This nut clamps a miniature bearing onto its axle screw, right beside a moving rail. Thirty are needed a year.

Take the bearing's exposed face as zero. Its inner ring is 4.2 mm outside; the outer ring turns and must not be touched. The screw is M2.5 × 0.45 and reaches 1.6 to 2.4 mm beyond that face, depending on the shim chosen under the bearing. The rail's side passes 3.0 mm from the axle's centre. Another moving face passes 3.2 mm beyond the bearing with the middle shim, and 2.8 mm with the thickest.

The nut must give at least 200 N of clamp, because friction alone holds some axles in position. It is tightened with a small spanner during assembly, and again if the guide is reset. The device is used indoors and stays dry.

A standard M2.5 nut measures 5 mm across flats, and its 2.9 mm corner radius would leave barely 0.1 mm to the rail. This one is 4.5 mm across flats. Its corners reach 2.6 mm, so 0.4 mm remains however it stops.

It is turned, tapped and parted from hexagon bar in stainless steel 303, so the flats need no milling. A round nose, 4.2 mm across and 0.3 mm high, presses on the inner ring and keeps the hexagon off the turning outer ring.

The total height is 2.4 mm. That covers the screw's longest reach, and still leaves 0.4 mm to the moving face with the thickest shim. A clamp of 200 N puts about 200 / 3.4 = 59 MPa on the M2.5 thread's stress area, so the small screw has strength to spare.

The model, in FreeCAD:

```python
"""Axle nut."""

import math

import FreeCAD as App
import Part
from FreeCAD import Vector

M25 = 2.5
RING_D = 4.2  # shoulder of the inner ring
AXLE_NUT_H, AXLE_NUT_FLATS, NOSE_H = 2.4, 4.5, 0.3  # slim enough to pass the rail


def hexagon(flats, z=0):
    radius = flats / 2 / math.cos(math.radians(30))
    points = [
        Vector(radius * math.cos(math.radians(a)), radius * math.sin(math.radians(a)), z)
        for a in range(0, 360, 60)
    ]
    return Part.Face(Part.makePolygon(points + points[:1]))


def nut_blank():
    """A hexagon, on a nose that bears on the inner ring alone."""
    body = hexagon(AXLE_NUT_FLATS, NOSE_H).extrude(Vector(0, 0, AXLE_NUT_H - NOSE_H))
    nose = Part.makeCylinder(RING_D / 2, NOSE_H)
    return body.fuse(nose).removeSplitter()


nut = nut_blank().cut(Part.makeCylinder(M25 / 2, AXLE_NUT_H))

result = nut
Part.show(result)
```
